Vibration from a 7.3 kg bench pump shouldn't reach the bench, and the pump mustn't slide. Each corner of its metal base ends in a hollow leg whose rim is 4 mm above the bench; its walls stand 8.3 mm from the centre of the foot on two sides, and their outside at 11 mm. Inside the leg, 9 mm above the bench, lies a 1 mm steel plate with a 5 mm hole, and above it a boss with an M4 thread. On average a foot carries 18 N, or 36 N when the pump rocks on two. The rooms are dry, 5 to 40 °C, and 12,000 feet are needed a year.

Grip and damping in a dry room point to natural rubber, moulded in one piece.

A stem about 15 mm across reaches up into the leg and bears on the plate. Below the rim it widens to a 19.6 mm sole, which stays 1.2 mm inside the outer faces of the leg's two walls and reaches past the leg on its open inner sides. The sole's top is 3.5 mm above the bench, 0.5 mm clear of the rim, so the metal doesn't rest on it and the load goes through the stem.

An M4 screw from below clamps 4 mm of rubber against the plate. Its head sits in a 9 mm recess, 5 mm deep. A 3.1 mm pan head then stays 1.9 mm off the bench. The flat ring left round the recess is about 110 mm², so 36 N presses on it with 0.33 MPa, and the rubber gives only a little.

The widest edge is the parting line, and everything tapers away from it, so the mould needs no slides.

The part in CadQuery (millimetres):

```python
"""Foot."""

import cadquery as cq

SKIRT = 9
LEG = 4
FOOT_SOLE = LEG - 0.5
FOOT_SEAT = 5


def profile(points):
    """A closed sketch through the points; a third number rounds that corner."""
    outline = [p[:2] for p in points]
    sketch = cq.Sketch().polygon(outline + outline[:1])
    for u, v, radius in (p for p in points if len(p) == 3):
        corner = cq.selectors.NearestToPointSelector((u, v, 0))
        sketch = sketch.reset().vertices(corner).fillet(radius)
    return sketch.reset()


result = (
    cq.Workplane("XZ")
    .placeSketch(profile([(4.7, 0, 0.5), (9.2, 0, 1.5), (9.8, FOOT_SOLE), (7.6, FOOT_SOLE, 0.5), (7.4, SKIRT),
                          (2.2, SKIRT), (2.1, FOOT_SEAT), (4.5, FOOT_SEAT)]))
    .revolve(360, (0, 0, 0), (0, 1, 0))
)
```
